- Job: a single-use perforated box with a hinged lid. It carries a tissue specimen through processing; its base then backs the wax block.
- Datum: underside and rear end of the base.
- Wax mould and microtome clamp: the base ends 40 to 41 mm from the rear, is 28 to 28.5 mm wide and 6 mm high. The clamp presses the ends with 40 N.
- Printer: a front face sloping at 45 degrees, at least 25 x 6 mm, and matt to VDI 3400 Ref 30 (Ra 3.2 µm), so that it takes pencil and ink.
- Basket: 8 mm high at most when shut.
- Contents: specimens of 22 x 25 x 4 mm; a 1.25 mm ball must not escape.
- Use: the lid shuts and opens at up to 15 N, three times, and holds 2 N from inside even with a cracked hinge. It then comes off by hand.
- Environment: formalin, ethanol, xylene, wax at 60 °C. It must sink.
- Supply: 10 million a year at about €0.02.

The price leaves nothing for assembly, so base, hinge and lid are one injection moulding, made open in a tool without slides. Acetal resists xylene and sinks; polypropylene would float in formalin.

Walls of 0.8 mm leave a tray mouth of 26.9 x 30.8 mm, and 1.1 mm square holes retain the fragments. The two hinge webs are 0.25 mm thick. They lie 0.38 mm below the rim, so that they can roll into a loop while the lid lies flat. Notches at their outer edges start the tear.

Acetal webs may crack after a few folds, so the lid is held at both ends. A rear barb swings under a bridge in the wall, and a front barb catches 0.5 mm under a bar. A rib with 0.15 mm play a side stops the lid sliding off them. Windows in the lid let straight-moving steel form both barbs.

Tearing leaves a fin about 1 mm long, which the clamp must fold; that needs a test.

CAD program (CadQuery, mm):

```python
"""Cassette, lying open as moulded.

Heights run from the underside of the base. Lengths run from the fold line, y = 0: to +y on the lid, to -y on the base.
The rear end of the base is at y = -1.05.
"""

from math import hypot, pi, radians, tan

import cadquery as cq

WIDTH, HEIGHT, CORNER = 28.5, 6.0, 0.8  # trade size for wax moulds, printer magazines and microtome clamps
WALL, EDGE_R = 0.8, 0.25
PLATE = 1.0  # floor, ledge and lid
DRAFT, SHUT_OFF = 1.0, 3.0  # on plastic, and where steel shuts on steel
PLAY = 0.15  # a side, between lid and base
HOLE = 1.1
PITCH = 1.82
COLUMNS, ROWS = 7, 8
FIRST_COLUMN, FIRST_ROW = 1.1, 1.2  # from the middle of the grid
BASE_REAR, BASE_LENGTH, TRAY_LENGTH = 1.05, 40.4, 30.8
LEDGE_END, LABEL_ANGLE = 36.55, 45  # the label face's matt texture is eroded into the tool; it is too fine to draw
DOME_D, DOME_H = 4.3, 1.6  # over the gate
DIMPLE_D, DIMPLE_FLOOR_D, DIMPLE_H = 2.4, 1.6, 0.6  # under the dome; it keeps the gate's vestige off the bench
KEEPER_W, KEEPER_L, KEEPER_H = 7.0, 2.0, 2.6
KEEPER_SLOT_W, KEEPER_SLOT_L = 5.45, 1.3  # at the underside
BRIDGE_H, BRIDGE_CHAMFER = 2.4, 0.3  # rear wall over the keeper; the rear barb swings under it
SLOT_W, CATCH, SLOT_END = 5.5, 33.5, 34.9  # the latch slot begins at the catch bar's catching edge
BAR_SINK, BAR_DEPTH, BAR_RAMP = 0.3, 2.3, 0.35  # top of the bar and its catching edge, below the rim, and the ramp between
SILL, SILL_TOP = 0.8, 2.6  # lower tier of the inner front wall, under the vents
POST_X, POST_TOP = FIRST_COLUMN + PITCH / 2, 4.2  # three posts rise from the sill between the vents and back the barb's pocket
GUSSET_X, GUSSET_Z, GUSSET_GAP = 7.0, 2.5, 1.2  # air passes behind the gussets to the latch slot
WEB, WEB_LAND, WEB_R = 0.25, 1.6, 0.25  # they also feed the lid with melt; torn, they leave a fin of 1 mm below the rim
DISH, DISH_L, DISH_R = WEB_LAND / pi - WEB / 2, 3.3, 0.5
NOTCH_MOUTH, NOTCH_FRONT, NOTCH_TIP, NOTCH_R = 13.35, 1.1, 10.35, 0.2
LID_REAR, LID_END = 1.25, 35.85
STEP_X, STEP_END = -4.9, 36.9
TAB_ROOT_X, TAB_END, TAB_ANGLE = -7.8, 41.1, 30
PAD_START, PAD_H = 38.1, 0.5  # thick tip of the tab
RIB = 0.7
RIB_H, RIB_GAP, RIB_RUNOUT = 1.5, 7.8, 30  # it slopes down to a gap at the rear hook
LUG_X, LUG_W = 10.3, 3.0
LUG_H, LUG_LEAD, LUG_CHAMFER = 2.5, 0.4, 0.2  # the lugs are in the tray before the front hook bends
REAR_WINDOW_W, REAR_WINDOW_L = 4.75, 2.25
REAR_HOOK_W, REAR_HOOK_L, REAR_HOOK_H, REAR_HOOK_TAPER = 4.5, 1.7, 3.5, 5
FRONT_WINDOW_W, FRONT_WINDOW_L = 4.55, 1.3
FRONT_HOOK_W, FRONT_HOOK_H = 4.0, 3.4  # long enough to bend aside and spring back
STEM_ROOT, STEM_TIP, ROOT_R = 0.85, 0.5, 0.4  # the front hook thins toward its tip, to bend evenly
FRONT_BARB, BARB_LAND, LEAD_IN = 0.5, 0.15, 27  # reach under the catch bar, the barb's blunt tip and its lead-in angle
FRONT_BACK, REAR_BACK = 20, 10  # slope from flat of each barb's back, and of the bar or bridge over it
FRONT_GAP, REAR_GAP = 0.05, 0.4  # over the barbs of the shut lid
MARK_DEPTH, WEB_MARK_H = 0.1, 0.02  # sunk, but proud on the thin web
WEB_MARK_X, WEB_MARK_D = -6.6, 2.0
RIM_MARKS = [(-11.3, 35.6, 3.0), (11.2, 34.0, 2.1), (-11.4, -34.0, 1.4), (11.4, -34.0, 1.4)]  # x, y, diameter
BAR_MARK_Y, BAR_MARK_D = 7.6, 1.0  # on the lengthwise bar, from the middle of the grid
BOSS_X, BOSS_D = FIRST_COLUMN + 3 * PITCH, 1.5  # on the crosswise bar, where they swell into two holes
SLOPE, SHUT_SLOPE, FRONT_SLOPE, REAR_SLOPE = (tan(radians(angle)) for angle in (DRAFT, SHUT_OFF, FRONT_BACK, REAR_BACK))
LID_Z = HEIGHT - PLATE
TRAY_W = WIDTH - 2 * WALL
TRAY_REAR = BASE_REAR + WALL
TRAY_END = TRAY_REAR + TRAY_LENGTH
MIDDLE = TRAY_REAR + TRAY_LENGTH / 2
BASE_END = BASE_REAR + BASE_LENGTH
BAR_END = TRAY_END + WALL
VENT_TOP = SILL_TOP + HOLE
CATCH_Z = HEIGHT - BAR_DEPTH
BARB_TIP = CATCH - FRONT_BARB
RIB_W, RIB_REAR, RIB_END = TRAY_W - 2 * PLAY, TRAY_REAR + PLAY, TRAY_END - PLAY
REAR_FACE = RIB_REAR + (PLATE + 2 * BRIDGE_H) * SLOPE  # the windows' edges, from which the hooks' stems rise
FRONT_FACE = CATCH + PLAY + (PLATE + BAR_DEPTH) * SLOPE
LABEL = cq.Plane((0, -LEDGE_END, HEIGHT), (1, 0, 0), (0, -tan(radians(LABEL_ANGLE)), 1))
VENT_FACE = cq.Plane((0, (HEIGHT - VENT_TOP) * SLOPE - TRAY_END, VENT_TOP), (1, 0, 0), (0, 1, SHUT_SLOPE))  # the vents' shut-off
COLUMN_X = [side * (FIRST_COLUMN + i * PITCH) for side in (-1, 1) for i in range(COLUMNS)]
ROW_Y = [MIDDLE + side * (FIRST_ROW + i * PITCH) for side in (-1, 1) for i in range(ROWS)]


def block(width, y0, y1, z0, z1, radius=0, taper=DRAFT):
    """A drafted block on the centre line: sketched at z0, it narrows toward z1."""
    foot = cq.Plane((0, (y0 + y1) / 2, z0), (1, 0, 0), (0, 0, z1 - z0))
    section = cq.Sketch().rect(width, abs(y1 - y0))
    if radius:
        section = section.vertices().fillet(radius)
    return cq.Workplane(foot).placeSketch(section).extrude(abs(z1 - z0), taper=taper)


def prism(profile, width, foot, taper=DRAFT):
    """A side profile (y, z) on the centre line: it has this width at the height foot, and narrows upward."""
    corners = [(-1, -HEIGHT), (1, -HEIGHT), (1, 2 * HEIGHT), (-1, 2 * HEIGHT)]
    front = [(side * (width / 2 - (z - foot) * tan(radians(taper))), z) for side, z in corners]
    return (
        cq.Workplane("YZ").polyline(profile).close().extrude(width, both=True)
        .intersect(cq.Workplane("XZ").polyline(front).close().extrude(BASE_END, both=True))
    )


def above(plane, offset=0):
    """All the room on the upper side of a plane."""
    return cq.Workplane(plane).workplane(offset=offset).rect(4 * WIDTH, 4 * WIDTH).extrude(4 * WIDTH)


def copies(part, places):
    """The part at each of these places."""
    return cq.Workplane("XY").pushPoints(places).eachpoint(lambda at: part.val().moved(at))


def tray():
    """The sample's room, less the keeper, the sill and its posts."""
    room = (
        block(TRAY_W, -TRAY_REAR, -TRAY_END, HEIGHT, PLATE)
        .faces("<Z").edges().fillet(EDGE_R)
        .intersect(above(VENT_FACE))
        .cut(block(KEEPER_W, 0, -TRAY_REAR - KEEPER_L, PLATE, KEEPER_H, EDGE_R))
        .cut(block(WIDTH, SILL - TRAY_END, -BAR_END, PLATE, SILL_TOP))
    )
    for x, span in (0, 2 * FIRST_COLUMN), (-POST_X, PITCH), (POST_X, PITCH):
        room = room.cut(block(span - HOLE, SILL - TRAY_END, -BAR_END, PLATE, POST_TOP).translate((x, 0, 0)))
    return room


def hollow():
    """Open from below behind the label face, with the vents and the barb's pocket."""
    pocket, finger = BARB_TIP - PLAY, TRAY_END - HEIGHT * SLOPE - HOLE * (SHUT_SLOPE - SLOPE)
    gusset = block(WALL, -BAR_END - GUSSET_GAP, -BASE_END, HEIGHT, GUSSET_Z)
    vent = block(HOLE, -finger, -BAR_END - WALL, 0, VENT_TOP)
    return (
        block(TRAY_W, -BAR_END, WALL - BASE_END, 0, LID_Z)
        .cut(above(LABEL, -WALL))
        .cut(copies(gusset, [(-GUSSET_X, 0), (GUSSET_X, 0)]))
        .union(copies(vent, [(x, 0) for x in COLUMN_X]))
        .cut(above(VENT_FACE))
        .union(prism([(CATCH_Z * SLOPE - pocket, 0), (-pocket, CATCH_Z - (CATCH - pocket) * FRONT_SLOPE), (-CATCH, CATCH_Z),
                      (-SLOT_END, CATCH_Z), (-SLOT_END, 0)], SLOT_W, 0))
    )


def latch_slot():
    """Sinks through the ledge, and leaves the catch bar with its ramp."""
    top = HEIGHT - BAR_SINK
    return prism([(-MIDDLE, HEIGHT), (-MIDDLE, top), (BAR_RAMP - CATCH, top), (-CATCH, CATCH_Z),
                  (BAR_DEPTH * SHUT_SLOPE - SLOT_END, CATCH_Z), (-SLOT_END, HEIGHT)], SLOT_W, HEIGHT, -SHUT_OFF)


def keeper_slot():
    """Rises through the floor and the rear wall, and leaves the bridge."""
    front, knee = -TRAY_REAR - KEEPER_SLOT_L, BRIDGE_CHAMFER - TRAY_REAR
    under = HEIGHT - BRIDGE_H - (knee + BASE_REAR) * REAR_SLOPE
    return prism([(front, 0), (0, 0), (0, under + knee * REAR_SLOPE), (knee, under),
                  (-TRAY_REAR - PLAY, under + BRIDGE_CHAMFER + PLAY), (front + KEEPER_H * SLOPE, KEEPER_H)], KEEPER_SLOT_W, 0, SHUT_OFF)


def rear_window():
    """Rises through the lid and leaves the back of the rear barb."""
    start, nose = REAR_FACE - REAR_WINDOW_L, HEIGHT + BRIDGE_H + REAR_GAP
    edge, stem = start + (nose - LID_Z) * SHUT_SLOPE, REAR_FACE - (nose - LID_Z) * SLOPE
    back = [(y, nose - (y - BASE_REAR) * REAR_SLOPE) for y in (stem, edge)]
    return prism([(start, LID_Z), (REAR_FACE, LID_Z), *back], REAR_WINDOW_W, LID_Z, SHUT_OFF)


def front_window():
    """Rises through the lid, along the rib, and leaves the back of the front barb, which lets go when the tab is lifted."""
    start, crest = FRONT_FACE - FRONT_WINDOW_L, HEIGHT + RIB_H
    knee = start + (crest - LID_Z) * SLOPE
    back = [(y, HEIGHT + BAR_DEPTH + FRONT_GAP + (CATCH - y) * FRONT_SLOPE) for y in (CATCH + PLAY, knee + RIB_H * SHUT_SLOPE)]
    window = prism([(start, LID_Z), (FRONT_FACE, LID_Z), *back, (knee, crest)], FRONT_WINDOW_W, LID_Z, SHUT_OFF)
    return window.faces(">Y").edges("not |X").fillet(ROOT_R)


def rear_hook():
    """The hinge lock: its barb reaches through the rear wall."""
    return (
        block(WIDTH, BASE_REAR, BASE_REAR + REAR_HOOK_L, HEIGHT, HEIGHT + REAR_HOOK_H)
        .faces(">Z").edges("|X").fillet(EDGE_R)
        .intersect(block(REAR_HOOK_W, -MIDDLE, MIDDLE, HEIGHT, HEIGHT + REAR_HOOK_H, taper=REAR_HOOK_TAPER))
    )


def front_hook():
    """The latch: its lead-in and then its barb ride down the catch bar's ramp."""
    top = HEIGHT + FRONT_HOOK_H
    nose = HEIGHT + BAR_DEPTH + FRONT_GAP + FRONT_BARB * FRONT_SLOPE + BARB_LAND
    lead = (top - nose) * tan(radians(LEAD_IN))
    hook = (
        prism([(BARB_TIP - (nose - HEIGHT) * SLOPE, HEIGHT), (FRONT_FACE + STEM_ROOT, HEIGHT), (FRONT_FACE + STEM_TIP, top),
               (BARB_TIP + lead, top), (BARB_TIP, nose)], FRONT_HOOK_W, HEIGHT, SHUT_OFF)
        .faces(">Z").edges(">Y").fillet(EDGE_R)
        .union(block(SLOT_W, RIB_END, LID_END - EDGE_R, HEIGHT, LID_Z))
    )
    root = hook.faces("|Z").faces(">Z[1]").val().innerWires()[0]
    return hook.newObject(root.Edges()).fillet(ROOT_R)


def rib():
    """The frame that enters the tray, broken at the rear hook, with two guide lugs in front."""
    top = HEIGHT + LUG_H
    lug = prism([(MIDDLE, HEIGHT), (RIB_END, HEIGHT), (RIB_END - (LUG_H - LUG_LEAD) * SLOPE, top - LUG_LEAD),
                 (RIB_END - LUG_H * SLOPE - LUG_CHAMFER, top), (MIDDLE, top)], LUG_W, HEIGHT)
    flare, runout = LUG_H * SLOPE, RIB_H * tan(radians(RIB_RUNOUT))
    return (
        block(RIB_W, RIB_REAR, RIB_END, HEIGHT, HEIGHT + RIB_H, RIB)
        .faces(">Z").edges().fillet(EDGE_R)
        .union(copies(lug, [(-LUG_X, 0), (LUG_X, 0)]))
        .cut(block(RIB_W - 2 * RIB + 2 * flare, RIB_REAR + RIB - flare, RIB_END - RIB + flare, top, HEIGHT))
        .cut(block(RIB_GAP + 2 * runout, -runout, MIDDLE + runout, HEIGHT + RIB_H, HEIGHT, taper=RIB_RUNOUT))
    )


def dish(width):
    """The shallow trough along the fold, which makes room for the hinge's loop."""
    half = [(WEB_LAND / 2, HEIGHT - DISH), (DISH_L / 2, HEIGHT), (RIB_REAR, HEIGHT), (RIB_REAR, HEIGHT + PLATE)]
    bends = cq.selectors.BoxSelector((-TRAY_REAR, 0, -1), (TRAY_REAR, HEIGHT + PLATE / 2, 1))
    profile = (
        cq.Sketch()
        .polygon([*half, *[(-y, z) for y, z in half[::-1]], half[0]])
        .vertices(bends).fillet(DISH_R)
    )
    return cq.Workplane("YZ").placeSketch(profile).extrude(width / 2, both=True)


def dimple():
    """The gate's recess in the underside."""
    return cq.Workplane(obj=cq.Solid.makeCone(DIMPLE_D / 2, DIMPLE_FLOOR_D / 2, DIMPLE_H, cq.Vector(0, -MIDDLE, 0)))


def tab(start, height):
    """The tab from y = start to its end: sketched at the rim, it narrows over this height, up or down."""
    near, far = (TAB_ROOT_X - (y - STEP_END) * tan(radians(TAB_ANGLE)) for y in (start, TAB_END))
    corners = [(-WIDTH / 2, start), (near, start), (far, TAB_END), (-WIDTH / 2, TAB_END)]
    section = cq.Sketch().polygon([*corners, corners[0]]).vertices(">Y").fillet(CORNER)
    return cq.Workplane("XY", origin=(0, 0, HEIGHT)).placeSketch(section).extrude(height, taper=DRAFT)


# Lid plate with its tab, and the notched hinge strip
plate = cq.Sketch().rect(WIDTH, LID_END - LID_REAR).vertices("<Y or >X").fillet(CORNER)
step = block(2 * (STEP_X - TAB_ROOT_X), MIDDLE, STEP_END, HEIGHT, LID_Z, CORNER).translate((TAB_ROOT_X, 0, 0))
notch_end = 2 * NOTCH_MOUTH - NOTCH_TIP
notch = (
    cq.Workplane("XY", origin=(0, 0, LID_Z))
    .polyline([(NOTCH_TIP, 0), (notch_end, -2 * NOTCH_FRONT), (notch_end, 2 * LID_REAR)]).close()
    .offset2D(-NOTCH_R).offset2D(NOTCH_R + PLATE * SLOPE)
    .extrude(PLATE, taper=DRAFT)
)
strip = (
    cq.Workplane("XY", origin=(0, -NOTCH_FRONT, LID_Z))
    .box(TRAY_W, NOTCH_FRONT + LID_REAR + CORNER, PLATE, centered=(True, False, False))
    .cut(notch)
    .cut(notch.mirror("YZ"))
)
groove = (
    block(2 * WIDTH, -WEB_LAND / 2 - WEB_R, WEB_LAND / 2 + WEB_R, LID_Z, HEIGHT - DISH - WEB)
    .faces(">Z").edges("|X").fillet(WEB_R)
)
cassette = (
    cq.Workplane("XY", origin=(0, (LID_REAR + LID_END) / 2, HEIGHT))
    .placeSketch(plate).extrude(-PLATE, taper=DRAFT)
    .union(step)
    .union(tab(MIDDLE, -PLATE))
    .edges(cq.selectors.NearestToPointSelector((TAB_ROOT_X, STEP_END, HEIGHT - PLATE / 2))).fillet(CORNER)
    .union(strip)
    .cut(groove)
)

# Thick tip of the tab
cassette = cassette.union(tab(PAD_START, PAD_H).faces(">Z").edges().fillet(EDGE_R))

# Base with its label face, tray, hollow and sunk catch bar
cassette = cassette.union(block(WIDTH, -BASE_REAR, -BASE_END, HEIGHT, 0, CORNER).cut(above(LABEL)))
for room in tray(), hollow(), latch_slot(), keeper_slot(), dish(2 * WIDTH):
    cassette = cassette.cut(room)

# Rib and hooks
cassette = cassette.union(rib()).union(rear_hook()).union(front_hook())
cassette = cassette.cut(rear_window()).cut(front_window())

# Gate dome, which nearly closes the four middle holes of the floor, and its dimple
pin = block(HOLE, -HOLE / 2, HOLE / 2, PLATE, 0)
dome_r = (DOME_D**2 / 4 + DOME_H**2) / (2 * DOME_H)
dome = (
    cq.Workplane("XY", origin=(0, -MIDDLE, DOME_H - dome_r)).sphere(dome_r)
    .intersect(cq.Workplane("XY", origin=(0, -MIDDLE, 0)).rect(2 * DOME_D, 2 * DOME_D).extrude(2 * DOME_H))
)
cassette = (
    cassette
    .cut(copies(pin, [(x, y - MIDDLE) for x in (-FIRST_COLUMN, FIRST_COLUMN) for y in (-FIRST_ROW, FIRST_ROW)]))
    .union(dome)
    .cut(dimple())
)

# Ejector marks
bosses = [(x, y, z) for x in (-BOSS_X, BOSS_X) for y, z in ((MIDDLE, HEIGHT), (-MIDDLE, PLATE))]
bars = [(0, MIDDLE + BAR_MARK_Y, HEIGHT), (0, MIDDLE - BAR_MARK_Y, HEIGHT), (0, BAR_MARK_Y - MIDDLE, PLATE)]
for places, diameter in [(bosses, BOSS_D), (bars, BAR_MARK_D)] + [([(x, y, HEIGHT)], d) for x, y, d in RIM_MARKS]:
    cassette = cassette.cut(cq.Workplane("XY").pushPoints(places).cylinder(2 * MARK_DEPTH, diameter / 2, combine=False))
cassette = cassette.union(
    cq.Workplane("XY", origin=(WEB_MARK_X, 0, HEIGHT - DISH)).cylinder(2 * WEB_MARK_H, WEB_MARK_D / 2)
)

# Grids, less what the ejector bosses take of them
floor = [(x, -y, 0) for x in COLUMN_X for y in ROW_Y
         if hypot(x, y - MIDDLE) > DOME_D / 2 and (abs(x) > KEEPER_W / 2 or y > TRAY_REAR + KEEPER_L)]
boss = cq.Workplane(obj=cq.Solid.makeCone(BOSS_D / 2 + PLATE * SLOPE, BOSS_D / 2, PLATE))
grids = (
    copies(pin, floor + [(x, y, LID_Z) for x in COLUMN_X for y in ROW_Y])
    .cut(copies(boss, [(x, y, z - MARK_DEPTH - PLATE) for x, y, z in bosses]))
)
cassette = cassette.cut(grids)

result = cassette
```
